Between the foot and the shin tube of a prosthetic leg sits an adjustable joint. The foot brings a standard pyramid: a dome of 26 mm radius, 42 mm across at its base, which is the datum, and four faces undercut by 14°, 17.5 mm across at their top, 19.5 mm up. Four M8 set screws must bear on these faces 15 mm up and allow 7° of tilt each way. Above, a tube of 34 mm with a 2.35 mm wall, its bore chamfered by 1 mm, ends at 27 mm and is joined for good. A ring of strain-gauge foil, 21 mm across and 10 mm high, must sense ankle bending and axial load from inside the part, dry and out of reach. A step of the heaviest wearer brings 1.77 kN and 217 N·m. The leg walks through rain; 1,500 a year.

Set screws dent soft metal and the dome rubs, so the part is 420 stainless steel, turned, tempered to 46 HRC and passivated. Four M8 holes slope by 14° to meet the pyramid's faces squarely, and a narrow spherical seat rests on the dome.

The tube is glued over a spigot of 29.24 mm, which leaves a 0.06 mm glue gap on the diameter, 30 mm long. At its root the spigot is bored to 21 mm for the gauges. There a step gives 217 N·m / 1,800 mm³ = 120 MPa at the surface and about 86 MPa at the bore: some 430 microstrain, a clear signal far below yield. A 1 mm radius eases the root and clears the tube's 1 mm chamfer, so that the tube stands on the shoulder. A radius of 1.5 mm would ease the root more, but would hold the tube 0.2 mm off; at 120 MPa the hard steel can spare the difference.

Above the gauges the bore opens to 27 mm. The spigot's end is then only 1.1 mm thick and bends with the tube, which spreads the load on the glue.

The model, in CadQuery:

```python
"""Lower receiver."""

import math
import cadquery as cq


def sin(degrees):
    return math.sin(math.radians(degrees))


def cos(degrees):
    return math.cos(math.radians(degrees))


def tan(degrees):
    return math.tan(math.radians(degrees))


BOND = 0.06
TAP_RUN = 2                             # pitches drilled past a thread
DOME_R = 26
DOME_D = 42
PYRAMID_TOP = 19.5
PYRAMID_FLATS = 17.5
UNDERCUT = 14
DOME_CENTRE = -math.sqrt(DOME_R ** 2 - (DOME_D / 2) ** 2)


def on_dome(d):
    return DOME_CENTRE + math.sqrt(DOME_R ** 2 - (d / 2) ** 2)


GRIP_Z = 15                         # where the four screws bear
GRIP_R = PYRAMID_FLATS / 2 - (PYRAMID_TOP - GRIP_Z) * tan(UNDERCUT)
GRIP_D, GRIP_PITCH, GRIP_START, GRIP_DEPTH = 8, 1.25, 15.5, 13.5
TUBE_D = 34
TUBE_WALL = 2.35
TUBE_BORE, LOW_SHOULDER, SPIGOT_TOP, SPIGOT_BORE = TUBE_D - 2 * TUBE_WALL, 27, 57, 21
SPIGOT_D, SPIGOT_ROOT = TUBE_BORE - BOND, 1                 # a step stresses its root to 120 MPa; the radius clears the tube's chamfer, and the glue fills the gap there


def tapped(plane, d, pitch, depth):
    """A tapped hole with the drilled depth under its thread."""
    drilled = cq.Workplane(plane).circle((d - pitch) / 2).extrude(depth + TAP_RUN * pitch)
    return cq.Workplane(plane).circle(d / 2).extrude(depth).union(drilled)


def receiver():
    """Mates with the standard prosthetic pyramid; it leaves 7 degrees of alignment each way, locked by its four screws."""
    root_x, root_z = SPIGOT_D / 2 + SPIGOT_ROOT, LOW_SHOULDER + SPIGOT_ROOT
    piece = (
        cq.Workplane("XZ")
        # outside, upward
        .moveTo(37 / 2, on_dome(33))
        .lineTo(40 / 2, 8)
        .lineTo(43 / 2, 17)
        .lineTo(43 / 2, 20)
        .lineTo(40.5 / 2, 21.5)
        .lineTo(40.5 / 2, 23.5)
        .lineTo(36.5 / 2, LOW_SHOULDER)
        .lineTo(root_x, LOW_SHOULDER)
        .threePointArc((root_x - SPIGOT_ROOT * cos(45), root_z - SPIGOT_ROOT * sin(45)), (SPIGOT_D / 2, root_z))
        .lineTo(SPIGOT_D / 2, SPIGOT_TOP - 1)
        .lineTo(SPIGOT_D / 2 - 0.3, SPIGOT_TOP)
        # inside, downward to the spherical seat
        .lineTo(27 / 2, SPIGOT_TOP)
        .lineTo(27 / 2, 43)
        .lineTo(SPIGOT_BORE / 2, 33)
        .lineTo(SPIGOT_BORE / 2, 23)
        .lineTo(29 / 2, 21.5)
        .lineTo(29 / 2, on_dome(29))
        .threePointArc((31 / 2, on_dome(31)), (33 / 2, on_dome(33)))
        .close()
        .revolve(360, (0, 0), (0, 1))
    )

    grip = cq.Plane(
        origin=(GRIP_R + GRIP_START * cos(UNDERCUT), 0, GRIP_Z - GRIP_START * sin(UNDERCUT)),
        xDir=(0, 1, 0),
        normal=(-cos(UNDERCUT), 0, sin(UNDERCUT)),
    )
    hole = tapped(grip, GRIP_D, GRIP_PITCH, GRIP_DEPTH)
    for a in range(0, 360, 90):
        piece = piece.cut(hole.rotate((0, 0, 0), (0, 0, 1), a))
    return piece


result = receiver()
```
